- Joins guide blocks, ball nut and load on a linear axis.
- Datum: x from its middle, y from the centreline, z from the axis's underside.
- Four guide blocks, 34 wide, at x ±40, y ±38, tops z 48; M4 threads on 26 x 26. Those at −y set the direction.
- Nut on the axis z 42: body 28 x 47, flange seat x +72, M5 on 38 at 45°. It must find the 16 mm screw's line before it is fixed.
- A fixed cover, y ±54.5, z 65 to 76, passes over the middle.
- Load face z 81: M6 at x ±40 and ±62, y ±62; 5 mm dowels at x 0, y ±62.
- Channel walls rise to z 49 at y 59 to 68; the trough between is y ±27.
- Switch flags: M3 below at x ±7, y 7; on both sides at x ±22.5, z 65.
- 300 N down, centred at about x +90; thrust 720 N, peak 2.2 kN. 600 a year.

Because a fixed cover runs through the middle, the load can only be carried outside it. The carriage is therefore a deck with two wings. The wings stand 2 mm clear of the cover and 1.5 mm over the channel walls, and are 11.5 mm wide for the M6 threads.

This is one section over 144 mm, so it is extruded in 6061-T6. Block seats, shoulder and load face are then milled and the nut's seat bored.

The deck is 15 mm thick over the blocks. Its screw heads are sunk 4.3 mm, since the cover is only 2 mm above. On the −y side a 3.5 mm ledge gives the two guiding blocks a shoulder; the other two find their own place.

A boss 38 mm wide hangs between the rails round the nut. Its bore is 28.3 mm, so the nut can settle on the screw's line before its flange is tightened. Behind it a 20 mm passage clears the screw.

CAD program (build123d, mm):

```python
"""Carriage."""

import math
from typing import NamedTuple
from build123d import *

WIDTH = 136
TABLE = 81
AXIS = 42  # height of the screw
SEAT = 24
NUT_PLAY = 0.3  # the flange screws go in last, when the nut has found the screw's line
CARRIAGE_L, WING_IN, WING_UNDER, DECK = 144, 56.5, 50.5, 63
BOSS_HALF, BOSS_UNDER, PASSAGE_D = 19, 23.5, 20
LEDGE_H = 3.5  # a carriage's shoulder, against which the master rail's blocks are set
TABLE_X, TABLE_Y, DOG_PITCH, DOG_Z = (62, 40), 62, 45, 65  # holes in the wings' tops and sides
RAIL_Y = 38
BLOCK_X = 40
FLAG_SCREW = (7, 7)


class Guide(NamedTuple):
    """Profile rail and ball block, low series."""
    rail_w: float
    rail_h: float
    screw: float
    sink: float
    height: float
    gap: float
    width: float
    body: float
    length: float
    steel: float
    pitch: tuple
    thread: float
    deep: float


class Spindle(NamedTuple):
    """Rolled ball screw with machined ends and flanged nut, and its bearings (bore, outside, width)."""
    d: float
    nut_d: float
    nut_l: float
    flange_d: float
    flats: float
    pcd: float
    bolt: float
    angles: tuple
    fixed: tuple
    idle: tuple
    drive_d: float
    groove: tuple
    collar_d: float
    seal_d: float
    ball: float
    port: tuple  # the nipple's angle on the flange, and how far its head is turned up


GUIDE = Guide(15, 12.5, 4, 5.3, 24, 4.5, 34, 34, 57, 40, (26, 26), 4, 6)  # size 15
SPINDLE = Spindle(16, 28, 57, 48, 40, 38, 5, (45, 135, 225, 315), (12, 28, 8), (10, 26, 8), 10, (9.6, 1.1), 17, 23, 3.175, (10, 10))  # 7001 and 6000
Z_SPINDLE = Spindle(12, 24, 40, 40, 30, 32, 4, (0, 45, 135, 180), (10, 26, 8), (8, 22, 7), 8, (7.6, 0.9), 15, 21, 2.5, (22.5, 5))  # 7000 and 608
FLANGE_T = 10
HALF = WIDTH / 2
BELLY = SEAT + GUIDE.height
NUT_BORE_L, Z_NUT_BORE_L = (s.nut_l - FLANGE_T + 1 for s in (SPINDLE, Z_SPINDLE))
X, Y, Z = Vector(1, 0, 0), Vector(0, 1, 0), Vector(0, 0, 1)
SIDES = (-1, 1)
LOW = (Align.CENTER, Align.CENTER, Align.MIN)


def ring(x, z, pcd, angles):
    return [(x, pcd / 2 * math.cos(math.radians(a)), z + pcd / 2 * math.sin(math.radians(a))) for a in angles]


PITCH = {3: 0.5, 4: 0.7, 5: 0.8, 6: 1}
CORE = {3: 2.5, 4: 3.3, 5: 4.2, 6: 5}
CLEARANCE = {3: 3.4, 4: 4.5, 5: 5.5, 6: 6.6}
HEAD_SEAT = {4: 8, 5: 10, 6: 11}
CONE = math.tan(math.radians(31)) / 2  # a 118 degree point, for each mm of diameter
LEAD_IN = 0.5
TIGHT = 4.98


class Holes(NamedTuple):
    """A pattern of like holes. way points out of the face on which their mouths lie."""
    name: str
    kind: str
    d: float
    depth: float
    way: Vector
    points: list
    through: bool = True
    seat: tuple = (0, 0)  # counterbore: diameter, depth
    sink: float = 0  # countersink

    @property
    def drill(self):
        return CORE[self.d] if self.kind == "tap" else round(self.d) - 0.2 if self.kind == "ream" else self.d

    @property
    def drilled(self):
        return self.depth + (3 * PITCH[self.d] if self.kind == "tap" else 1)

    def places(self, up=0.0):
        """At the faces on which screw heads bear, or so far above them."""
        return [Plane(origin=Vector(p) + self.way * (up - self.seat[1]), z_dir=self.way).location for p in self.points]


def tapped(name, size, depth, way, points, through=False):
    return Holes(name, "tap", size, depth, way, points, through)


def reamed(name, d, depth, way, points, through=False):
    return Holes(name, "ream", d, depth, way, points, through)


def plain(name, size, depth, way, points, sunk=0, seat=None, countersunk=False):
    return Holes(name, "drill", CLEARANCE[size], depth, way, points, True, (seat or HEAD_SEAT[size], sunk) if sunk else (0, 0), round(2.24 * size, 1) * countersunk)


def hole_shape(holes):
    r, core = holes.d / 2, holes.drill / 2
    if holes.seat[0]:
        mouth = [(holes.seat[0] / 2, holes.seat[1]), (holes.seat[0] / 2, 0), (r, 0)]
    else:
        flare = holes.sink / 2 - r if holes.sink else LEAD_IN * (holes.kind == "ream")
        mouth = [(r + flare, 0), (r, -flare)] if flare else [(r, 0)]
    if holes.through:
        end = [(r, holes.seat[1] - holes.depth - 1), (0, holes.seat[1] - holes.depth - 1)]
    else:
        end = [(r, -holes.depth), (core, -holes.depth), (core, -holes.drilled), (0, -holes.drilled - holes.drill * CONE)]
    with BuildPart() as shape:
        with BuildSketch(Plane.XZ):
            Polygon((0, holes.seat[1]), *mouth, *end, align=None)
        revolve(axis=Axis.Z)
    return shape.part


def drill(*patterns):
    for holes in patterns:
        shape = hole_shape(holes)
        with Locations(*holes.places()):
            add(shape, mode=Mode.SUBTRACT)


def bore(x, z, d, depth, way, lead_in=LEAD_IN):
    """A bore on the screw's axis, from the face at x."""
    with Locations(Plane(origin=(x, 0, z), z_dir=-way)):
        Cylinder(d / 2, depth, align=LOW, mode=Mode.SUBTRACT)
        if lead_in:
            Cone(d / 2 + lead_in, d / 2, lead_in, align=LOW, mode=Mode.SUBTRACT)


def both(x, y, z):
    return [(x, side * y, z) for side in SIDES]


def four(x, y, z):
    return both(-x, y, z) + both(x, y, z)


def block_points(guide, x, y, z):
    return [(x + dx, y + dy, z) for dx, dy, _ in four(guide.pitch[0] / 2, guide.pitch[1] / 2, 0)]


CARRIAGE_HOLES = {
    "table": tapped("table", 6, 13, Z, [p for x in TABLE_X for p in four(x, TABLE_Y, TABLE)]),
    "dowel": reamed("table dowels", TIGHT, 6, Z, both(0, TABLE_Y, TABLE)),
    "block": plain("guide blocks", GUIDE.thread, DECK - BELLY, Z, [p for x, y, z in four(BLOCK_X, RAIL_Y, DECK) for p in block_points(GUIDE, x, y, z)], 4.3),
    "nut": tapped("nut flange", SPINDLE.bolt, 12, X, ring(CARRIAGE_L / 2, AXIS, SPINDLE.pcd, SPINDLE.angles)),
    "flag": tapped("flag", 3, 6.5, -Z, [(side * FLAG_SCREW[0], FLAG_SCREW[1], BOSS_UNDER) for side in SIDES]),
    "right": tapped("outside flag", 3, 7.5, -Y, [(side * DOG_PITCH / 2, -HALF, DOG_Z) for side in SIDES]),
    "left": tapped("outside flag", 3, 7.5, Y, [(side * DOG_PITCH / 2, HALF, DOG_Z) for side in SIDES]),
}


def outline(corners):
    """A polygon; a third number rounds its corner."""
    with BuildSketch() as sketch:
        Polygon(*[c[:2] for c in corners], align=None)
        for radius in sorted({c[2] for c in corners if len(c) > 2}):
            spots = [c[:2] for c in corners if c[2:] == (radius,)]
            fillet([v for v in sketch.vertices() if any(math.dist((v.X, v.Y), s) < 1e-6 for s in spots)], radius)
    return sketch.sketch


def mirrored(half, other=None):
    """other: the half at -y, if it differs."""
    return outline([*half, *[(-c[0], *c[1:]) for c in reversed(other or half)]])


def disc(z, d):
    return Pos(0, z) * Circle(d / 2, mode=Mode.PRIVATE)


def carriage_section(skin=0.0):
    pad_in, pad_out, ledge = RAIL_Y - GUIDE.width / 2, WING_IN + 1, BELLY - LEDGE_H
    wing = [(pad_out, BELLY - skin), (pad_out, WING_UNDER, 1), (HALF, WING_UNDER, 1), (HALF, TABLE + skin), (WING_IN, TABLE + skin), (WING_IN, DECK, 1)]
    follower = [(BOSS_HALF, BOSS_UNDER, 3), (BOSS_HALF, BELLY + 1), (pad_in, BELLY + 1), (pad_in, BELLY - skin), *wing]
    master = [(BOSS_HALF, BOSS_UNDER, 3), (BOSS_HALF, ledge), (pad_in - LEAD_IN, ledge), (pad_in + skin, ledge + LEAD_IN + skin), (pad_in + skin, BELLY - skin), *wing]
    return mirrored(follower, master) - disc(AXIS, PASSAGE_D)


def bar(section, start, end):
    """A section drawn out along x."""
    extrude(Plane.YZ.offset(start) * section, amount=end - start, dir=X)


section = carriage_section()
with BuildPart() as part:
    bar(section, -CARRIAGE_L / 2, CARRIAGE_L / 2)
    bore(CARRIAGE_L / 2, AXIS, SPINDLE.nut_d + NUT_PLAY, NUT_BORE_L, X)
    drill(*CARRIAGE_HOLES.values())

result = part.part
```
